The delivery robot's battery hangs on a hatch in the floor, and the hatch needs a stiff, watertight seat inside. Please design that seat; we need 20 a year.

Take the hatch's centre as datum, x fore and aft. The floor is 3 mm aluminium with an opening of 229 x 231 mm, corner radius 10.5. The hatch, 228 x 230 x 3 mm, lies flush in it. Six M4 screws come up through the hatch at x = -100, 0 and 100, y = ±107, and need threads above your part. The load on the hatch, 204 x 186 mm in plan, must pass upward through your part.

The seal is a 4 mm sponge cord that wants to be squeezed by a third, where it pushes with 250 N a metre. Pack and hatch weigh about 5 kg. Expect road spray from below.

The seat has to join the floor without a leak, so I make it a flat ring of 4 mm 5052, which welds well, and weld it in all round. At 245 x 248 mm it laps the floor by 8 mm or more. The opening of 209 x 190 mm leaves the load 2.5 mm a side one way and 2 mm the other.

The cord runs inside the screws, so their holes lie outside the seal. Its milled groove is 5 mm wide and 2.6 mm deep, which squeezes 4 mm of sponge by 35 % once the hatch touches metal, and leaves 1.4 mm of plate. The cord's line, 218 x 199 mm, turns on an 8 mm radius so that the sponge doesn't kink. That leaves a wall of 1.8 to 2 mm beside the opening. About 0.82 m of cord pushes with 205 N, or 34 N a screw. Six 5.4 mm holes take M4 clinch nuts of the blind kind, closed on top. The holes lie on the wet side of the cord, and spray would creep up through open nuts into the robot. Bed each nut in sealant when it is pressed in, because the clinched joint round its shank isn't sure to be tight by itself; the screws need no sealant. Blind nuts want about 10 mm of room above the ring. A countersunk M4 x 10 screw ends 10 - 3 - 4 = 3 mm above the ring, well short of their closed ends. The outline is laser cut; only the groove needs the mill.

CAD program (CadQuery, mm):

```python
"""Hatch frame."""

import cadquery as cq

CLINCH = {3: (4.2, 6.3, 1.5), 4: (5.4, 7.9, 2), 5: (6.4, 8.7, 2), 6: (8.7, 11, 4)}  # shank, body, height of open nuts; blind ones stand higher
HATCH_FRAME = (245, 248)
HATCH_FRAME_T = 4
HATCH_OPENING = (209, 190)
HATCH_SEAL = (218, 199, 8)
HATCH_GROOVE = (5, 2.6)
HATCH_SCREWS = [(x, y) for x in (-100, 0, 100) for y in (-107, 107)]  # outside the seal, so their clinch nuts are blind


def rounded_plate(length, width, radius, thickness):
    return cq.Workplane("XY").rect(length, width).extrude(thickness).edges("|Z").fillet(radius)


def hatch_seal_plate(offset, thickness):
    length, width, radius = HATCH_SEAL
    return rounded_plate(length + 2 * offset, width + 2 * offset, radius + offset, thickness)


def make_hatch_frame():  # welded all round to the tub's floor
    width, depth = HATCH_GROOVE
    groove = hatch_seal_plate(width / 2, depth).cut(hatch_seal_plate(-width / 2, depth))
    return (
        rounded_plate(*HATCH_FRAME, 12, HATCH_FRAME_T)
        .cut(rounded_plate(*HATCH_OPENING, 3, HATCH_FRAME_T))
        .faces(">Z")
        .workplane(origin=(0, 0, 0))
        .pushPoints(HATCH_SCREWS)
        .hole(CLINCH[4][0])
        .cut(groove)
    )


result = make_hatch_frame()
```
